At the rear of a servo motor's shaft, a resolver rotor must be held 4.5 mm behind the inner ring of a 10 × 26 × 8 ball bearing. The ring's face reaches from 10 to 15.1 mm in diameter, and the rotor's end from 8 to 13.5 mm. The shaft between them is 10 mm across and steps down to 8 mm just before the rotor. An M4 bolt, tightened to 1.5 N m, clamps rotor, spacer and ring together, and the stack turns inside a fixed 20 mm hole. A brake magnet works close by, and its stray field must not reach the resolver through this part. Plan for 4,000 a year.

A plain steel ring would give the brake's stray flux a further path into the resolver, beside the shaft. Austenitic 303 is practically non-magnetic and turns well, so the spacer is cut from 303 bar.

Its 13.5 mm outside matches the rotor's end, rests wholly on the bearing's inner ring and leaves 3.25 mm to the fixed hole. The 10.1 mm bore slides over the bearing seat. The length is 4.5 mm, the distance asked for.

The bolt clamps with about 1.5 / (0.2 × 0.004) = 1,900 N. On the faces left inside the 0.3 mm chamfers, 41 mm², that is 46 MPa, well within what 303 bears.

CAD program (CadQuery, mm):

```python
"""Resolver spacer."""

import cadquery as cq

HOUSING_AT, HOUSING_L = 12, 105.5
REAR_BEARING = (10, 26, 8, 15.1)  # 6000 C3
SHIELD_SPIGOT = 5
SHIELD_T = 15.5
SHIELD_AT = HOUSING_AT + HOUSING_L - SHIELD_SPIGOT
REAR_BEARING_AT = SHIELD_AT + 2
WAVE_AT = REAR_BEARING_AT + REAR_BEARING[2]
RESOLVER_AT = SHIELD_AT + SHIELD_T - 1
SLEEVE_D, SLEEVE_L = 13.5, RESOLVER_AT - WAVE_AT
bore = REAR_BEARING[0] + 0.1
outside = SLEEVE_D
length = SLEEVE_L
edge = 0.3

result = (
    cq.Workplane("XY")
    .circle(outside / 2)
    .circle(bore / 2)
    .extrude(length)
    .edges("%CIRCLE")
    .chamfer(edge)
)
```
